On the motor shaft of a strain wave reducer sits the piece that forces a thin ball bearing into an oval, 0.22 mm a side from round, at up to 8,500 rpm and 0.75 N m. The bearing, 20.7 mm in bore and 3.5 wide, starts flush with the piece's free end; its inner ring is 0.6 thick, its cage spans 22.8 to 25.3 mm across and ends 0.1 short of the far side, and its outer ring comes no closer to the axis than 12.8 mm. The 5 mm shaft enters from the other end, where its 18 mm flange bears 10.6 mm from the free end with four M2 screws on an 11 mm circle, and the shaft also holds the piece endwise. Yearly need: 3,000, with the cost kept low.

Oval and bore must agree, because any offset between them shakes the mesh. The piece is turned from 42CrMo4 bar, then the oval is finish milled, which costs less than cam grinding, and the bore reamed in the same set-up. The oval is held to ±0.003 mm and gauged from the bore.

It is 0.005 mm a side larger than the bearing. That light fit stresses the ring by 0.005 / 10.35 × 210,000 = 101 MPa, and retaining compound does the rest. A 30 degree nose, 0.4 mm deep a side, is deeper than the 0.22 lift, so the round ring starts on it by hand.

The 24.2 mm shoulder disc, 0.7 thick, stops the inner ring and keeps the cage from walking out. It stays at least 0.7 mm clear of the outer ring.

An 18 mm hub matches the flange and reaches it at 10.6 mm. Its four M2 threads are 4.5 mm deep. The bore has a 0.7 mm chamfer at the shaft's end.

CAD program (CadQuery, mm):

```python
"""Wave generator cam. Oval cam, shoulder and input hub; z = 0 at the cam's free face, its long axis along x."""

import math
import cadquery as cq

EDGE = 0.2
LEAD_IN = 0.3
HOLE_CHAMFER = 0.1
DRILL_POINT = 140
M1_6, M2 = 1.6, 2.0
PITCH = {M1_6: 0.35, M2: 0.4}
LIFT = 0.22  # the oval's long half axis gains this over round, and its short one loses it
FLEX_Z = 0.3  # level of the cam's free face; like HUB_Z, the hub's end, it is measured from the reducer's output face
HUB_D, HUB_FILLET = 18.0, 0.2
HUB_Z = 10.9
SHAFT_D, SHAFT_CHAMFER = 5.0, 0.7  # H7, for a 5 mm motor shaft
HUB_HOLES = 4
HUB_CIRCLE = 11.0
HUB_THREAD = 4.5
SHOULDER_D, SHOULDER_T = 24.2, 0.7
CAM_D = 20.7  # mean diameter of the oval, which is finish milled and not cam ground
CAM_GRIP = 0.005  # a side: a light fit, with retaining compound, that puts 100 MPa in the bearing's ring
CAM_NOSE, CAM_NOSE_ANGLE = 0.4, 30  # the lead-in is deeper than the lift, so the round ring starts on it
WAVE_W = 3.5
CAM_L = HUB_Z - FLEX_Z


def tapped_hole(size, thread, depth, mouth=HOLE_CHAMFER):
    """What tap drill, tap and countersink take away below z = 0."""
    major, core = size / 2, (size - PITCH[size]) / 2
    point = core / math.tan(math.radians(DRILL_POINT / 2))
    return (
        cq.Workplane("XZ")
        .polyline([(0, 0), (major + mouth, 0), (major, -mouth), (major, -thread), (core, -thread),
                   (core, -depth), (0, -depth - point)])
        .close()
        .revolve(360, (0, 0, 0), (0, 1, 0))
    )


def oval(mean_d):
    """Half axes of an oval of the wave generator."""
    return mean_d / 2 + LIFT, mean_d / 2 - LIFT


hub, disc, disc_top = HUB_D / 2, SHOULDER_D / 2, WAVE_W + SHOULDER_T
cam_d = CAM_D + 2 * CAM_GRIP
nose_l = CAM_NOSE / math.tan(math.radians(CAM_NOSE_ANGLE))

# oval cam, with its lead-in at the free face
cam = (
    cq.Workplane("XY")
    .ellipse(*oval(cam_d - 2 * CAM_NOSE))
    .workplane(offset=nose_l)
    .ellipse(*oval(cam_d))
    .loft(ruled=True)
    .faces(">Z").wires().toPending()
    .extrude(WAVE_W - nose_l)
)

# shoulder and hub
shoulder = (
    cq.Workplane("XZ")
    .moveTo(0, WAVE_W)
    .lineTo(disc, WAVE_W)
    .lineTo(disc, disc_top - EDGE / 2)
    .lineTo(disc - EDGE / 2, disc_top)
    .lineTo(hub + HUB_FILLET, disc_top)
    .tangentArcPoint((-HUB_FILLET, HUB_FILLET))
    .lineTo(hub, CAM_L - EDGE)
    .lineTo(hub - EDGE, CAM_L)
    .lineTo(0, CAM_L)
    .close()
    .revolve(360, (0, 0, 0), (0, 1, 0))
)
cam = cam.union(shoulder)

# shaft bore
cam = cam.faces(">Z").workplane().cskHole(SHAFT_D, SHAFT_D + 2 * SHAFT_CHAMFER, 90)
cam = cam.faces("<Z").edges("%CIRCLE").chamfer(LEAD_IN)

# tapped holes in the hub
hole = tapped_hole(M2, HUB_THREAD, CAM_L, EDGE).val()
holes = (
    cq.Workplane("XY", origin=(0, 0, CAM_L))
    .polarArray(HUB_CIRCLE / 2, 0, 360, HUB_HOLES)
    .eachpoint(lambda loc: hole.moved(loc))
)
result = cam.cut(holes)
```
